Behind the porcelain post of an outdoor fuse cutout sits a shell that joins the post to its mounting arm. A separate band closes the grip round the front. Design the shell. Positions are from the post's axis at the grip's mid-height, seen from the front.

- Post: a seat 33 mm high, with a liner 66.5 mm across when squeezed.
- Band: its ear is on the left, with its rear face 5 mm in front of the axis and an M8 bolt 45.5 mm to the left. The ears must stay 10 mm apart for take-up.
- On the right the band leaves the post 20° behind the side and runs back along the tangent there, so 20° inwards, its inner face 33.25 mm from the axis. An M8 bolt holds its end to the arm's right cheek.
- Arm: a steel channel 36 mm wide with 3 mm cheeks. Their ends, 30 mm high, are to be welded on behind.
- Load: the fuse's recoil tips the post with 370 N m for some milliseconds.
- Rain, ice and sun, -40 to +40 °C; 20,000 a year.

The shell has to give both arm cheeks a seat without running into the band. It therefore curves round 108° of the post and ends 36° past the rear centre line. The right cheek's outer face meets it at about 29°, which leaves some 4.6 mm for the weld. The end still clears the band's straight run by 2.4 mm.

It is stamped from 4 mm S355MC, which takes the ear's inside radius of 2.5 mm and welds readily. It is galvanised together with the arm after welding, so the zinc also covers the welds. The strip is 32 mm high: it fits the 33 mm seat and stands 1 mm past the cheeks' 30 mm ends above and below.

The one ear is on the left, its face 5 mm behind the axis, with a 9 mm hole for the M8 bolt. A larger radius at the ear's bend would keep the bolt's washer from lying flat. The 370 N m of the recoil passes mostly through the two weld lines into the sheet, and this sets its thickness. Two lines of 30 mm in 2 mm sheet have a section modulus of 2 × 2 × 30²/6 = 600 mm³, which would make 617 MPa where S235 yields at 235 MPa; even if the band's bolted end took half, 308 MPa would be left. In 4 mm sheet the modulus is 1200 mm³, and the full load makes 308 MPa against S355MC's yield of 355 MPa. The arm's 3 mm cheeks would still see 411 MPa, so the arm's designer is asked for cheeks of 4 mm S355MC, still 36 mm across the outside. The thicker shell and cheeks also need the cheeks' ends cut back by 2.6 mm, so that the band's bolt still meets its hole in the arm. Each cheek is welded inside and out, right through its thickness, so that the welds match the sheet. Mere fillets with throats of 4 mm in all would see the same 308 MPa, where the usual sum allows them about 220 MPa. The breaking test must still show that the shell doesn't set.

The model, in build123d:

```python
"""Saddle."""

from math import cos, radians, sin
from build123d import *

def polar(r, angle, centre=(0, 0)):
    return centre[0] + r * cos(radians(angle)), centre[1] + r * sin(radians(angle))


CLEAR = {5: 5.5, 8: 9, 12: 14}
CORE_D = 66.5
BAND_H = 32
SHEET_T = 4  # S355MC, for the recoil
EAR_X, EAR_BOLT_X, EAR_TURN = -54, -45.5, 72
EAR_GAP = 10  # take-up for the fired waist
EAR_BEND = 2.5  # inside radius, leaves the bolt's washer flat
SADDLE_PAST = 36
BAND_R, EAR_Y, EAR_R = (CORE_D + SHEET_T) / 2, (EAR_GAP + SHEET_T) / 2, EAR_BEND + SHEET_T / 2
EAR_COS, EAR_SIN = polar(1, EAR_TURN)
EAR_FLAT = ((BAND_R + EAR_R) * EAR_COS - EAR_Y - EAR_R) / EAR_SIN
EAR_L = -EAR_X - (BAND_R + EAR_R) * EAR_SIN - EAR_FLAT * EAR_COS
SADDLE = ((EAR_X, EAR_Y), 0, SHEET_T, [EAR_L, (EAR_TURN, EAR_BEND), EAR_FLAT, (-EAR_TURN - SADDLE_PAST, CORE_D / 2), 0])


def section(start, heading, t, run):
    """The side section of a bent strip."""
    with BuildSketch() as face:
        with BuildLine():
            ends = []
            for side in (t / 2, -t / 2):
                here, way = polar(side, heading + 90, start), heading
                ends.append(here)
                for step in run:
                    if isinstance(step, tuple):
                        turn, hand = step[0], 1 if step[0] > 0 else -1
                        r = step[1] + t / 2 - hand * side
                        centre = polar(r, way + 90 * hand, here)
                        middle, to = (polar(r, way - 90 * hand + part * turn, centre) for part in (0.5, 1))
                        ThreePointArc(here, middle, to)
                        here, way = to, way + turn
                    elif step:
                        Line(here, here := polar(step, way, here))
                ends.append(here)
            Line(ends[0], ends[2])
            Line(ends[1], ends[3])
        make_face()
    return face.sketch


EAR_BOLT = Pos(EAR_BOLT_X, -EAR_Y - SHEET_T / 2, 0) * Rot(90, 0, 0)


def strap(strip, *bolts):
    with BuildPart() as part:
        with BuildSketch():
            add(section(*strip))
        extrude(amount=BAND_H / 2, both=True)
        for bolt in bolts:
            with Locations(bolt):
                Hole(CLEAR[8] / 2, EAR_GAP + 2 * SHEET_T)
    return part.part


result = strap(SADDLE, EAR_BOLT)
```
